- Frame of the load backrest on a fork carriage: it stops goods from sliding onto the mast. A cross rail and seven uprights are welded inside it.
- Datum: x from the centre line, y back from the forks' front face, z from the floor with the forks down.
- Two carriage bars end at x = 485 each side and fill y = 40 to 80. Their ends have M10 threads at y = 60, z = 291, 465 and 500.
- Nothing may stand ahead of y = 0, where the pallet sits.
- It must reach at least z = 1,050.
- The cross rail's underside is at z = 692.
- Load: a laden stop at 1.7 m/s2 presses 2,000 kg back with 3.4 kN, at about z = 930.
- Make 200 a year.

The goods push straight back, so the strip stands edge-on to them. It is 8 mm S235, laser-cut flat and bent at two corners of 64 inside radius into one hoop, with no corner welds. The legs fit outside the bar ends, 970 apart, and the top is at 1,168.

The strip is 60 wide, with its front edge level with the forks' face. Each leg takes 1.7 kN. At z = 570, 360 below the push, that is 0.61 kN m on 8 x 60, or 127 MPa.

Below that the leg widens backward to 80 to cover the bar ends, which also makes up for the 11 mm screw holes: about 105 MPa at the top one.

Three screws a side spread over 209 mm hold the leg against turning.

The model, in OpenSCAD:

```openscad
// Backrest hoop. Here y runs forward from the truck's tail, with the forks' front face at y = 1479; z = 0 is the underside of the hoop's top, 1160 above the floor.

$fn = 192;

LENGTH = 2579;
FORK_T = 40;
FORK_L = 1100;
FORK_FACE = LENGTH - FORK_L;
BAR_T = 40;
BAR_FACE = FORK_FACE - FORK_T;
BAR_BACK = BAR_FACE - BAR_T;
UPPER_BAR_X = 485;
HOOP_T = 8;
HOOP_W = 60;
HOOP_TOP = 1168;
HOOP_R = 64;
HOOP_Z = 268;
MID_BAR_Z = 276;
MID_BAR_H = 30;
HOOP_SCREWS = [MID_BAR_Z + MID_BAR_H / 2, 465, 500];
CLEAR_M10 = 11;
BAR_Y = BAR_BACK + BAR_T / 2;
eps = 0.01;

// Height above the floor to height in the hoop's frame.
function leg(z) = z - (HOOP_TOP - HOOP_T);

function unit(v) = v / norm(v);
function xy(p) = [p[0], p[1]];

// The arc of radius r that rounds corner p between its neighbours a and b.
function corner(a, p, b, r) =
    let (
        u = unit(a - p),
        v = unit(b - p),
        half = acos(u * v) / 2,
        centre = p + unit(u + v) * r / sin(half),
        start = p + u * r / tan(half) - centre,
        sweep = (cross(u, v) < 0 ? 1 : -1) * (180 - 2 * half),
        steps = ceil(abs(sweep) * $fn / 360)
    )
    [for (i = [0 : steps])
        let (w = sweep * i / steps)
        centre + [start[0] * cos(w) - start[1] * sin(w),
                  start[0] * sin(w) + start[1] * cos(w)]];

// A polygon; a third number rounds that corner.
module outline(points) {
    n = len(points);
    polygon([
        for (i = [0 : n - 1])
            let (p = points[i])
            each len(p) > 2
                ? corner(xy(points[(i + n - 1) % n]), xy(p), xy(points[(i + 1) % n]), p[2])
                : [p]
    ]);
}

// The hoop seen from the side, with its screw holes.
module side() {
    y0 = FORK_FACE - HOOP_W;
    difference() {
        outline([
            [y0, HOOP_T + eps],
            [y0, leg(570), 40],
            [BAR_BACK, leg(520), 20],
            [BAR_BACK, leg(HOOP_Z), 6],
            [FORK_FACE, leg(HOOP_Z), 10],
            [FORK_FACE, HOOP_T + eps]
        ]);
        for (z = HOOP_SCREWS)
            translate([BAR_Y, leg(z)])
                circle(d = CLEAR_M10);
    }
}

// The space within the bends, grown by r from their centres.
module bend(r) {
    x = UPPER_BAR_X - HOOP_R;
    bottom = leg(HOOP_Z) - HOOP_R;
    offset(r = r)
        translate([-x, bottom])
            square([2 * x, -HOOP_R - bottom]);
}

// The bent strip seen from the front.
module front() {
    difference() {
        bend(HOOP_R + HOOP_T);
        bend(HOOP_R);
        // Open between the legs' lower ends.
        translate([-UPPER_BAR_X, leg(HOOP_Z) - 3 * HOOP_R])
            square([2 * UPPER_BAR_X, 3 * HOOP_R]);
    }
}

module backrest_hoop() {
    width = 2 * (UPPER_BAR_X + HOOP_T + 1);
    intersection() {
        translate([0, FORK_FACE + 1, 0])
            rotate([90, 0, 0])
                linear_extrude(FORK_FACE - BAR_BACK + 2)
                    front();
        translate([-width / 2, 0, 0])
            rotate([90, 0, 90])
                linear_extrude(width)
                    side();
    }
}

backrest_hoop();
```
